This is the rotor body of a combat robot's weapon, turning at 2,000 rpm. Datum: its axis and underside; angles run backwards from each of two opposite tooth tips.

- Hub below: 59.9 spigot, 124 flange, six M10 screws from above on a 100 circle.
- Each tooth lies against the underside and pulls outward with 38 kN. It has M12 threads at radius 260, −9° and 290, 33°; a 12 mm pin at 287, 16°; and two round heads, 34 across and 6 high, at 268, −1° and 266, 26°, which must carry the pull and stay hidden from above.
- A 12 mm lock pin passes at radius 250, 73.6° behind one tip, with 1 mm of misalignment.

With the teeth, which add 0.5 kg m², it must store 20 kJ. Limits: 12 kg, radius 315, and 25 mm above the underside including screw heads. It must run in balance. One a year.

Energy within 12 kg asks for a wide, light disc. In 7075-T6, 610 mm across and 12.7 mm thick, it weighs 10.4 kg before drilling and gives 0.48 kg m². With the teeth that is ½ × 0.98 × 209² = 21 kJ.

The thickness also houses the teeth's round heads, in blind seats 34.1 mm wide and 6.5 mm deep that leave 6.2 mm above them. Each head presses with 19,000/(34 × 5.5) = 102 MPa, against a yield near 500 MPa.

The blank is laser-cut oversize. Rim, 60 mm bore and hub holes are then machined in one set-up, so that the rim runs true. The seats and pin holes follow in another, so that the teeth fit.

The lock hole is 15 mm, for the misaligned pin. A blind 20 mm pocket in the underside, opposite, removes the same mass and restores the balance. The upper rim has a 2 mm chamfer, the lower edge 0.4 mm.

The model, in CadQuery:

```python
"""Disc."""

from math import cos, radians, sin, tan
import cadquery as cq

CLEAR = {3: 3.4, 4: 4.5, 5: 5.5, 6: 6.6, 8: 9, 10: 11, 12: 13}  # clearance holes
LEAD_IN = 0.5  # chamfer on shaft ends and bores
EDGE_BREAK = 0.4  # chamfer on cut edges that a hand meets
PILOT_PLAY = 0.1  # added to a round head's diameter for its milled seat
DISC_D = 610
DISC_T = 12.7
DISC_EDGE = 2
TOOTH_ANGLE = -47
TOOTH_BOLTS = [(260, -9), (290, 33)]  # radius, degrees behind the tip
TOOTH_PIN = (287, 16)
TOOTH_PIN_D = 12
TOOTH_BUSHES = [(268, -1), (266, 26)]
BUSH_HEAD_D = 34
BUSH_HEAD_H = 6
BUSH_ROOM = 0.5
LOCK_X = 224
LOCK_Y = 112
LOCK_PASS = 15  # passes the 12 mm lock pin, misaligned by up to 1 mm
BALANCE_D, BALANCE_DEPTH = 20, 5.1  # offsets the disc's lock hole
HUB_PILOT = 60
HUB_CIRCLE = 100
HUB_BOLTS = 6


def polar(r, angle):
    return r * cos(radians(angle)), r * sin(radians(angle))


def bolt_circle(d, count, start=0):
    return [polar(d / 2, start + 360 * k / count) for k in range(count)]


def drilled(d, depth, at):
    """What a drill takes out from below, with its 118 degree point."""
    tip = d / 2 / tan(radians(59))
    return (
        cq.Workplane("XZ", origin=at)
        .polyline([(0, 0), (d / 2, 0), (d / 2, depth), (0, depth + tip)])
        .close()
        .revolve(360, (0, 0, 0), (0, 1, 0))
    )


TEETH = (TOOTH_ANGLE, TOOTH_ANGLE + 180)
DISC_TOOTH_BOLTS = [polar(r, a + t) for t in TEETH for r, a in TOOTH_BOLTS]
DISC_TOOTH_PINS = [polar(TOOTH_PIN[0], TOOTH_PIN[1] + t) for t in TEETH]
DISC_BUSHES = [polar(r, a + t) for t in TEETH for r, a in TOOTH_BUSHES]
BUSH_SEAT = (BUSH_HEAD_D + PILOT_PLAY, BUSH_HEAD_H + BUSH_ROOM)
HUB_HOLES = bolt_circle(HUB_CIRCLE, HUB_BOLTS, 30)

disc = cq.Workplane("XY").circle(DISC_D / 2).extrude(DISC_T)
disc = disc.faces(">Z").edges().chamfer(DISC_EDGE)
disc = disc.faces("<Z").edges().chamfer(EDGE_BREAK)

# hub pilot, with a lead-in at the bottom
disc = disc.cut(cq.Workplane("XY").circle(HUB_PILOT / 2).extrude(DISC_T))
disc = disc.faces("<Z").edges(cq.selectors.RadiusNthSelector(0)).chamfer(LEAD_IN)

for places, d in [(HUB_HOLES, CLEAR[10]), (DISC_TOOTH_BOLTS, CLEAR[12]), (DISC_TOOTH_PINS, TOOTH_PIN_D), ([(LOCK_X, LOCK_Y)], LOCK_PASS)]:
    disc = disc.cut(cq.Workplane("XY").pushPoints(places).circle(d / 2).extrude(DISC_T))

disc = disc.cut(drilled(BALANCE_D, BALANCE_DEPTH, (-LOCK_X, -LOCK_Y, 0)))
disc = disc.cut(cq.Workplane("XY").pushPoints(DISC_BUSHES).circle(BUSH_SEAT[0] / 2).extrude(BUSH_SEAT[1]))

result = disc
```
